Design the last bone of a linkage finger, the one that touches what the hand holds. Its joint with the middle bone is the datum, with x towards the wrist and y towards the back of the finger. A bush is pressed in there from the inner face, and a second one from the outer face at (6, 6), where a coupler turns the bone through 80°. Both have knurled 4.02 mm spigots, 2.8 mm long, and hold by the press fit alone. The point of contact is centred at (-26, -5), and the finger may end no more than 35 mm from the joint. It holds a 10 to 20 mm bar with 0.74 N and meets up to 4 N if blocked, which loads the coupler with 20 N. The air is at times damp, at times 50 °C. The rig maker needs twelve a year.

The loads are small: 4 N on a 26.5 mm lever is 106 N mm, and across a 10 mm wide section of 3 mm plate that makes 106 / 50 = 2 MPa. The bushes set the thickness instead, since a 2.8 mm spigot needs 3 mm of plate to stay below the far face.

Aluminium 5052 is laser-cut with pilot holes, anodised against the damp and only then reamed, since a 0.01 mm coat in a finished seat would narrow it by about as much and raise the press from 0.02 to 0.03 mm. Both seats are 4 mm, each with a 0.3 mm lead-in on the face where its bush enters. About 4.5 mm of metal stays between them, and the coupler's lug keeps a 2 mm rim.

The tip is a 5 mm round, so no corner meets the bar, and the bone ends 31.5 mm from the joint. The pad side bulges in a 42 mm arc and the back is slightly hollow. A 3 mm hole goes through the tip.

The part in CadQuery (millimetres):

```python
"""Distal."""

import math
import cadquery as cq

PLATE = 3
LEAD_IN = 0.3
PIVOT_D = 4
PIVOT = (0, 0)
FINGER_LUG, FINGER_TIP = (6, 6), (-26, -5)
TIP_HOLE = 3
LUG_R = 4
DISTAL_BACK, DISTAL_TIP_R, DISTAL_PAD = -120, 5, 42
DISTAL_BASE, DISTAL_BASE_R = (2, 1), 6


def turned(point, angle):
    c, s = math.cos(angle), math.sin(angle)
    return cq.Vector(point.x * c - point.y * s, point.x * s + point.y * c)


def span(a, ra, b, rb, bow):
    """The outward normals at both ends of a line, or an arc of radius bow, that touches two rounds."""
    way, apart = (b - a).normalized(), (b - a).Length
    if not bow:
        return [turned(way, -math.acos((ra - rb) / apart))] * 2
    cosine = ((bow - rb) ** 2 - (bow - ra) ** 2 - apart ** 2) / (2 * (bow - ra) * apart)
    out = turned(way, -math.acos(cosine))
    return [out, (b - a + out * (bow - ra)) * (1 / (bow - rb))]


def tangent_outline(*rounds):
    """Runs anticlockwise past rounds (centre, r, bow), straight to the next where bow is 0, or else in an arc of that radius."""
    spans = []
    for (first, ra, bow), (second, rb, _) in zip(rounds, rounds[1:] + rounds[:1]):
        a, b = cq.Vector(first), cq.Vector(second)
        leave, meet = span(a, ra, b, rb, bow)
        middle = a - leave * (bow - ra) + (leave + meet).normalized() * bow
        spans.append((a + leave * ra, middle, b + meet * rb, bow))

    start = spans[0][0]
    outline = cq.Workplane("XY").moveTo(start.x, start.y)
    for (_, middle, end, bow), (onward, *_) in zip(spans, spans[1:] + spans[:1]):
        if bow:
            outline = outline.threePointArc(middle, end)
        else:
            outline = outline.lineTo(end.x, end.y)
        outline = outline.tangentArcPoint(onward, relative=False)
    return outline.close()


outline = tangent_outline(
    (FINGER_LUG, LUG_R, DISTAL_BACK),
    (FINGER_TIP, DISTAL_TIP_R, DISTAL_PAD),
    (DISTAL_BASE, DISTAL_BASE_R, 0),
)
distal = (
    outline.extrude(PLATE)
    .faces("<Z").workplane(origin=PIVOT)
    .cskHole(PIVOT_D, PIVOT_D + 2 * LEAD_IN, 90)
    .faces(">Z").workplane(origin=FINGER_LUG)
    .cskHole(PIVOT_D, PIVOT_D + 2 * LEAD_IN, 90)
    .faces(">Z").workplane(origin=FINGER_TIP)
    .hole(TIP_HOLE)
)

result = distal
```
